The cabin ceiling of a passenger shuttle needs a plain lining under its steel roof bows. With the cabin's middle as datum, the bows are 30 mm wide, run crosswise at ±760 and ±1,000 mm along the vehicle, and have level undersides. Curved side trim of 3 mm begins 520 mm to each side and should end flush with the lining. Two lamps, 1,750 mm long, are stuck on lengthwise at ±440 mm, each with a lead at mid-length. Two camera lenses of 16 mm look down through the lining at mid-length, at ±490 mm, and hang from the frame, not from it. It must stand 0 to 50 °C; ten are made a year.

The ceiling is flat, so the lining is one routed sheet of aluminium composite, 2,040 × 1,038 × 3 mm. It reaches 5 mm past the outer bows, stops 1 mm short of the side trim on each side, and shares its thickness so that the faces are flush. It is bonded to the four bows, and no screw heads show.

Two 10 mm holes pass the lamp leads; their edges, drawn square in the model, are broken by hand after routing, so that the aluminium skins don't cut the leads. The camera holes are 22 mm, 3 mm larger all round than the lenses, so the sheet can move without touching them.

That movement rules out ABS. Between the inner bows 1,490 mm hangs free. From 20 to 50 °C, ABS would grow there by about 1,490 × 30 × 0.000078 = 3.5 mm more than steel. An elastic bead would take part of it; the rest would show as a belly. Even if the bead took half, the belly would be about √(3/8 × 1,490 × 1.75) = 31 mm deep, which spoils the flat ceiling and hoods the camera lenses, and a support at mid-length would only halve it.

The composite grows only 1,490 × 30 × 0.000012 = 0.5 mm more than steel, but it needs that support too. The frame's designer is asked for a steel strip there, 840 × 30 × 3 mm, between the two lead holes. It lies level with the bows' undersides, below the roof's cables, and hangs from the frame at four points no more than 300 mm apart. If the bead took only half of the growth, each half of the span would still belly √(3/8 × 745 × 0.13) = 6 mm, so the bead must take it all. It is laid 10 mm wide and 3 mm thick on each bow and on the strip, and its shear modulus is at most 0.5 MPa. The two beads at each end then push back with 0.5 × 10 × 1,038 × (0.27 + 0.36) / 3 = 1,100 N. With the support, the composite, whose bending stiffness is about 80 N m² per metre of width, buckles only at π² × 80 × 1.04 / 0.745² = 1,500 N, so it stays flat. The lamps stiffen the sheet along two lines, but the sag has to be tested hot.

The bead lowers the sheet by 3 mm. The tips of the lenses, 8 mm below the bows, still stand 2 mm out of its face. The side trim's designer is asked for a bead as thick, to stay flush, and for 3 mm off the trim's lower edge, where it meets the wall lining.

The width leaves room as well. A sheet of the full 1,040 mm would have no gap at the side trim for fitting or growth, and in ABS it would grow 1,040 × 30 × 0.000078 = 2.4 mm more than the steel there. The composite grows 0.4 mm more; cut 1,038 mm wide, it has 1 mm of room on each side.

The part in build123d (millimetres):

```python
"""Headliner, routed from aluminium composite."""

from build123d import *

ROOF_X = 1020  # half the lining's length
CEILING_LAMP_Y = 440
LINER = 3
COVE_Y = 520
COVE_GAP = 1  # at the side trim on each side, for fitting and growth
DOOR_CAMERA_Y = 490
DOWN = (Align.CENTER, Align.CENTER, Align.MAX)


def spread(middle, half):
    """The two or four places round a middle."""
    return sorted({(middle[0] + a * half[0], middle[1] + b * half[1]) for a in (1, -1) for b in (1, -1)})


CAMERA_D = 16

with BuildPart() as liner:
    Box(2 * ROOF_X, 2 * (COVE_Y - COVE_GAP), LINER, align=DOWN)
    with Locations(spread((0, 0), (0, CEILING_LAMP_Y))):
        Hole(5)
    with Locations(spread((0, 0), (0, DOOR_CAMERA_Y))):
        Hole(CAMERA_D / 2 + 3)

result = liner.part
```
